A fitter at a tyre changer brushes soap on every bead, so an open supply hangs at the machine's side. This part holds the soap and lifts out for washing.

- Datum: centre of the bracket's opening, on its top face.
- The bracket is 2 mm sheet with an opening of 57 x 97 mm, corners 8 mm. The pot hangs in it without fasteners.
- A lid closes it. The lid's skirt is 51.4 x 91.4 mm with 6 mm corners and reaches 6 mm down; its top plate is 66 x 106 mm.
- Hold at least 0.3 litre.
- Reach no more than 110 mm below the datum.
- Withstand water, tyre soap and knocks from wheels.
- 1,000 a year.

Soap and water rule out anything that rusts, and knocks rule out anything brittle, so I choose polypropylene. One injection moulding gives the whole pot.

The body is 56 x 96 mm at the top, which leaves 0.5 mm all round in the bracket. A 66 x 106 mm rim, 2 mm thick, rests on the sheet with about 4.5 mm of overlap on each side and matches the lid's edge. The mouth is 52 x 92 mm, so the lid's skirt drops in with 0.3 mm to spare per side.

Walls and floor are all about 2 mm, so they cool evenly. The sides taper by 1.5 degrees to release from the mould. The bottom edge is rounded 3.5 mm outside and 1.5 mm inside, which keeps the wall even there and lets a brush reach the corner. At 90 mm deep the pot holds about 0.40 litre to the brim and stays within the 110 mm allowed.

The model, in OpenSCAD:

```openscad
// Soap pot.

$fn = 96;

POT_SIZE = [56, 96];

wall = 2;
depth = 90;
draft = 1.5;
eps = 0.01;

// Half section of a drafted corner, from its top at 0 down to -height.
module corner_profile(radius, height, draft, blend, over) {
    steps = $fn / 4;
    x = radius - (height - blend) * tan(draft) - blend / cos(draft);
    y = blend - height;
    // Rounds the edge at the narrow end.
    end = blend > 0
        ? [for (i = [0 : steps])
            let (a = -draft - i * (90 - draft) / steps)
            [x + blend * cos(a), y + blend * sin(a)]]
        : [[x, y]];
    polygon(concat(
        [[0, -height], [0, over], [radius + over * tan(draft), over]],
        end[len(end) - 1][0] > 0 ? end : [[0, -height]]
    ));
}

// A rounded block that narrows downward from its place at z.
// over extends it upward along the same draft.
module drafted(size, radius, z, height, draft, blend = 0, over = 0) {
    translate([0, 0, z])
        hull()
            for (sx = [-1, 1], sy = [-1, 1])
                translate([sx * (size[0] / 2 - radius), sy * (size[1] / 2 - radius), 0])
                    rotate_extrude()
                        corner_profile(radius, height, draft, blend, over);
}

module pot() {
    drafted(POT_SIZE, 8, 0, depth, draft, blend = 1.5 + wall, over = eps);
}

module rim() {
    drafted([for (s = POT_SIZE) s + 10], 12, wall, wall, draft);
}

module cavity() {
    drafted([for (s = POT_SIZE) s - 2 * wall], 8 - wall, wall, depth, draft,
            blend = 1.5, over = eps);
}

difference() {
    union() {
        pot();
        rim();
    }
    cavity();
}
```
